A quadcopter's motor has to turn its propeller through a separate coupling piece, 80 of them a year. The motor offers a round 10 mm boss, its upper 3.5 mm cut to two flats 7 mm apart. The two ledges at the foot of the flats, up to 1.5 mm wide and 0.5 mm above the motor's top face, are the only seat; a 3 mm threaded shaft continues upwards, and a nut on it clamps the stack. The propeller's hub has a flat oval underside of 24 x 17 mm with a central pocket 10.5 mm across and 1.5 mm deep, and two sockets 2.4 mm across and 2.5 mm deep, 7.5 mm either side of the axis on the long centreline. The coupling passes 0.064 N m at up to 7,400 rpm, and a wrongly seated propeller should be easy to see.

The torque is small. Across two pegs 15 mm apart it is 0.064 / 0.015 = 4.3 N each, or 1.4 MPa of shear on a 2 mm peg. PA12 carries that easily, and 80 a year do not justify a mould, so the plate is printed and tumbled.

It is an oval of 29 x 17 mm, 2.5 mm thick. That thickness leaves 1 mm of the motor's boss standing above it, inside the hub's pocket. The opening copies the boss and its flats with 0.3 mm of play for the printed surface.

The pegs are 2 mm high, so they do not bottom in the 2.5 mm sockets. Their outer edges lie 8.5 mm from the axis, which is also the hub's smallest half-width. A propeller turned to any wrong angle therefore rests on the pegs and stands 2 mm proud. Small chamfers on the peg tips help them enter.

CAD program (build123d, mm):

```python
"""Drive plate."""

from build123d import *

LEAD_IN = 0.3
BOSS_D = 10
BOSS_FLATS = 7
DRIVER_L, DRIVER_W, DRIVER_T, PRINT_PLAY = 29, 17, 2.5, 0.3
PEG_X = 7.5
PEG_D = 2
PEG_H = 2
ON_FACE = (Align.CENTER, Align.CENTER, Align.MIN)

with BuildPart() as driver:
    with BuildSketch():
        Ellipse(DRIVER_L / 2, DRIVER_W / 2)
    extrude(amount=DRIVER_T)
    with BuildSketch():
        Circle((BOSS_D + PRINT_PLAY) / 2)
        Rectangle(DRIVER_L, BOSS_FLATS + PRINT_PLAY, mode=Mode.INTERSECT)
    extrude(amount=DRIVER_T, mode=Mode.SUBTRACT)
    with Locations((PEG_X, 0, DRIVER_T), (-PEG_X, 0, DRIVER_T)):
        Cylinder(PEG_D / 2, PEG_H, align=ON_FACE)
    chamfer(driver.edges().group_by(Axis.Z)[-1], LEAD_IN)

result = driver.part
```
